Please design the deck that carries the upper half of a tall stage robot, and by which the robot is lifted. Datum: the axle's middle, front toward −y.

Four posts, 20 mm square and tapped M5, hold it from below at x = ±85, y = −35 and 170. Two bow handles stand on top at x = ±160, with M6 screws from below at y = 8 and 136. Each is pulled up with 150 N. The chest's feet are screwed down from above with M4 at x = ±195, y = −4 and 56, where no nut can be held. The skirt's two lips hang underneath, with M4 threads at x = 0, y = −180 and 295.

Leads rise at x = ±123, between y = 7 and 91. A laptop's tray, 230 mm wide and 320 mm long, lies on the middle, centred at x = 0, y = 68, and needs air from below. The shell around leaves 245 mm to each side, 205 mm ahead and 330 mm behind. Two a year.

Lifting sets the thickness. The handles sit 75 mm outside the posts, so the plate bends between them. From post to post the moment stays at 150 × 75 = 11.3 N·m. The weakest line is the middle one, x = 0, where windows and holes leave about 136 mm of width. At 5 mm thickness that gives about 20 MPa on average. Peaks round the posts will be higher, and 5052-H32 aluminium leaves room for them.

The outline is a long, many-sided shape that reaches only to the screws: wide at the chest's feet, narrow at the lips. A 150 × 190 mm window in the middle passes air to the tray. Two side windows let the leads rise, and two triangular ones save weight.

Pressed-in M4 nuts take the chest's screws. The plate is flat, so it is laser-cut, drilled for the lips' screws, chamfered 0.3 mm along its edges on both faces, because hands reach in, and anodised. The program leaves this chamfer out, as it is too small to draw.

The part in build123d (millimetres):

```python
"""Upper plate.

The origin lies on the floor, 97.5 below the axle's middle; the plate's underside rests on the posts at z = 464.
"""

from build123d import *

FAR = 600  # reach of cutting bodies to each side of their plane
SEAM_Y = 26
STRAP_PITCH = 60
CHEST_SCREW_X = 195
LIP_SCREW_Y = (-180, 295)
FRAME_AT = [(x, y) for x in (-85, 85) for y in (-35, 170)]
UPPER_Z = 464
UPPER_T = 5
HANDLE_PITCH = 128
TALL_HANDLE_AT = (160, 72)
TRAY_Y = 68
CLEAR = {3: 3.4, 4: 4.5, 5: 5.5, 6: 6.6, 8: 9}  # clearance holes
CLINCH = {3: 4.2, 4: 5.4, 5: 6.4}  # holes for self-clinching nuts and standoffs
SIDES = (-1, 1)


def pierce(plane, points, d, depth=FAR):
    """Round holes that reach this far to both sides of a plane."""
    with Locations(plane), Locations(points):
        Cylinder(d / 2, 2 * depth, mode=Mode.SUBTRACT)


def grid_points(dx, dy, at=(0, 0)):
    return [(at[0] + i * dx / 2, at[1] + j * dy / 2) for i in SIDES for j in SIDES]


def both_sides(half):
    """A closed outline from its +x half, which may start and end on the middle line."""
    return [*half, *[(-x, y) for x, y in half[::-1] if x]]


CHEST_SCREWS = grid_points(2 * CHEST_SCREW_X, STRAP_PITCH, (0, SEAM_Y))
LIP_SCREWS = [(0, y) for y in LIP_SCREW_Y]
TALL_HANDLE_SCREWS = grid_points(2 * TALL_HANDLE_AT[0], HANDLE_PITCH, (0, TALL_HANDLE_AT[1]))

(front, back), wing = LIP_SCREW_Y, CHEST_SCREW_X + 16
with BuildPart() as plate:
    with BuildSketch(Plane.XY.offset(UPPER_Z)) as outline:
        Polygon(both_sides([(18, front - 12), (wing, SEAM_Y - 46), (wing, SEAM_Y + 46), (175, 150), (108, 196), (18, back + 12)]), align=None)
        fillet(outline.vertices(), 12)
        with BuildSketch(mode=Mode.SUBTRACT) as windows:
            Polygon((0, front + 22), (98, -62), (-98, -62), align=None)
            Polygon((0, back - 22), (-72, 196), (72, 196), align=None)
            for s in SIDES:
                Polygon([(s * x, y) for x, y in ((104, -16), (140, 0), (140, 135), (104, 151))][::s], align=None)
            with Locations((0, TRAY_Y)):
                Rectangle(150, 190)
            fillet(windows.vertices(), 10)
    extrude(amount=UPPER_T)
    pierce(Plane.XY, FRAME_AT, CLEAR[5])
    pierce(Plane.XY, TALL_HANDLE_SCREWS, CLEAR[6])
    pierce(Plane.XY, CHEST_SCREWS, CLINCH[4])
    pierce(Plane.XY, LIP_SCREWS, CLEAR[4])

result = plate.part
```
